A 2 t progressive stamping die stands on eight steel bars, and we need ten plates a year to tie these bars together and clamp them to an oily press bolster. From the plate's middle, the bars are centred at x = -800, -530, -335, -135, 85, 352, 540 and 800 mm and run front to back; each touches the plate over 48 x 658 mm and has M12 threads at y = ±220 mm, and together they bring down at most 1,170 kN from a die shoe 660 mm deep. The bolster is flat, takes a tool of up to 2,050 x 850 mm, and has T-slots for M20 bolts running front to back at x = ±225 and ±675 mm. Two locating pins are to set the plate on it.

The plate must join eight bars, lie flat on the bolster and offer places to clamp. It is S235, milled and ground on both faces to 25 mm, so that the bars stand level. Mild steel is enough: 1,170,000 N / (8 x 48 x 658 mm²) = 4.6 MPa, and the bolster backs the plate.

Its length of 1,650 mm covers the outer bars. Its depth of 760 mm is 50 mm more than the shoe's at front and rear, so the clamping nuts can be reached from above. Eight open slots, 22 mm wide and 36 mm deep, lie over the T-slots and let the bolts slide in from the edge.

Sixteen M12 screws go up into the bars, and counterbores 13 mm deep keep their heads above the bolster. There are also two 22 mm holes, 260 mm apart, for the locating pins. Both lie over a T-slot's middle, at x = -225 mm, where 22 mm pins stand in the slot itself and keep the plate square; its place front to back is set before clamping. Only 10 mm to the side, at x = -215 mm, they would miss their purpose: the 22 mm wide slot reaches to x = -214 mm, under 12 mm of each hole's width, so the bolster couldn't hold a pin there. The blank weighs 1,650 x 760 x 25 mm x 7.85 g/cm³ = 246 kg, so it has four M16 lifting threads.

The model, in build123d:

```python
"""Base plate."""

from build123d import *

BASE_L, BASE_W, BASE_T = 1650, 760, 25
PARALLEL_X = (-800, -530, -335, -135, 85, 352, 540, 800)
CLEAR = {4: 4.8, 6: 7, 8: 9, 10: 11, 12: 13.5}
SINK = {4: (8, 6), 6: (11, 7), 8: (15, 9), 10: (18, 11), 12: (20, 13)}
CORNER = 3.5
SLOT_W, SLOT_DEPTH = 22, 36  # for M20 bolts in DIN 650 T-slots 22
RING_D = 16


def rows(xs, *ys):
    """Places at each x, at each y on both sides of the plate's long centre line."""
    return [(x, side * y) for x in xs for y in ys for side in ((-1, 1) if y else (1,))]


def repeat(offsets, places):
    return [(x + u, y + v) for x, y in places for u, v in offsets]


def rect(length, width):
    return [(-length / 2, -width / 2), (length / 2, -width / 2), (length / 2, width / 2), (-length / 2, width / 2)]


PARALLEL_TOP, PARALLEL_FOOT = rows([0], 268, 305), rows([0], 220)
SHOE_SCREWS, BASE_SCREWS = (repeat(offsets, rows(PARALLEL_X, 0)) for offsets in (PARALLEL_TOP, PARALLEL_FOOT))
BASE_SLOTS, BASE_HOLES, BASE_HOLE_D = rows((-675, -225, 225, 675), BASE_W / 2), rows([-225], 130), 22
BASE_EYES = rows((-560, 560), 355)
NOTCH_R = 8
BASE_NOTCHES = [(rect(SLOT_W, 2 * SLOT_DEPTH), BASE_SLOTS)]
UPRIGHT = (Align.CENTER, Align.CENTER, Align.MIN)


def grown(corners, by=0, radius=CORNER):
    """A square-cornered outline made larger all round, as (x, y, radius) at each corner."""
    points, result = [Vector(p) for p in corners], []
    for before, here, after in zip(points[-1:] + points, points, points[1:] + points[:1]):
        a, b = (here - before).normalized(), (after - here).normalized()
        result.append((here.X + by * (a.Y + b.Y), here.Y - by * (a.X + b.X), radius + by * a.cross(b).Z))
    return result


def rounded(outline):
    with BuildSketch(mode=Mode.PRIVATE) as sketch:
        with BuildLine():
            FilletPolyline(*[(x, y) for x, y, _ in outline], radius=[r for _, _, r in outline], close=True)
        make_face()
    return sketch.face()


def pockets(shapes, by, z, depth, radius=CORNER):
    """Cuts the shapes, grown by a margin, from the height z downward."""
    for corners, places in shapes:
        face = rounded(grown(corners, by, radius))
        extrude([Pos(x, y, z) * face for x, y in places], depth, dir=(0, 0, -1), mode=Mode.SUBTRACT)


def holes(places, z, d, depth):
    """Flat-bottomed holes: downward from the height z, or upward from the underside if z is 0."""
    if places:
        with Locations([(x, y, z - depth if z else 0) for x, y in places]):
            Cylinder(d / 2, depth, align=UPRIGHT, mode=Mode.SUBTRACT)


with BuildPart() as base:
    Box(BASE_L, BASE_W, BASE_T, align=UPRIGHT)
    pockets(BASE_NOTCHES, 0, BASE_T, BASE_T, NOTCH_R)
    holes(BASE_SCREWS, 0, CLEAR[12], BASE_T)
    holes(BASE_SCREWS, 0, *SINK[12])
    holes(BASE_HOLES, 0, BASE_HOLE_D, BASE_T)  # for locating pins that stand in the bolster's T-slot
    holes(BASE_EYES, 0, RING_D, BASE_T)  # lifting threads

result = base.part
```
